- Keeps a 20 mm pivot pin from sliding out of its lug or turning in it.
- The pin has a slot across one side, 3.2 mm wide, with its flat 6 mm from the axis. The slot starts at the lug's outer face.
- The lug's face reaches 31 mm from the axis on the slot's side, 18 mm up and 24 mm down. It has two M5 threads, 21 mm from the axis and 20 mm apart.
- A body panel stands 9 mm off that face.
- Friction from the lever's bushes, at 7.8 kN and a coefficient of 0.1, tries to turn the pin with 7.8 N m and to push it along with 0.8 kN.
- It must come off for service. 1,200 a year, indoors.

A flat plate in the pin's slot blocks both movements at once. I cut it by laser from 3 mm S235, which enters the 3.2 mm slot with 0.2 mm of play, then tumble it and plate it with zinc.

One edge lies along the pin's flat, 6 mm from the axis. The flat is 16 mm across, so the pin can't turn without lifting that edge: 7.8 N m at 8 mm is about 1 kN, which the two screws hold. The plate is 34 mm wide, so its straight edge runs past both ends of the flat.

It reaches 29 mm from the axis, 8 mm beyond the screws, and stays within the lug's face on every side. The 5.5 mm holes let the edge be pushed up to the flat before tightening. With low screw heads it stands about 6 mm proud, inside the 9 mm available.

The model, in FreeCAD:

```python
"""Pin keeper. The origin is the pin's axis."""

import FreeCAD as App
import Part
from FreeCAD import Vector

CLEAR = {3: 3.4, 4: 4.5, 5: 5.5, 6: 6.6, 8: 9, 10: 11, 12: 13.5}
KEEPER = (23, 34)
KEEPER_T = 3
KEEPER_SEAT = 6
KEEPER_SCREWS = (21, 10)


def holes(plate, points, d):
    """Round holes through the plate in hand."""
    return plate.cut([Part.makeCylinder(d / 2, KEEPER_T + 2, Vector(x, y, -1)) for x, y in points])


KEEPER_HOLES = [(KEEPER_SCREWS[0], i * KEEPER_SCREWS[1]) for i in (-1, 1)]

keeper = Part.makeBox(*KEEPER, KEEPER_T, Vector(KEEPER_SEAT, -KEEPER[1] / 2, 0))
corners = [e for e in keeper.Edges if e.BoundBox.ZLength > KEEPER_T / 2]
keeper = keeper.makeFillet(3, corners)
keeper = holes(keeper, KEEPER_HOLES, CLEAR[5])

result = keeper
Part.show(result)
```
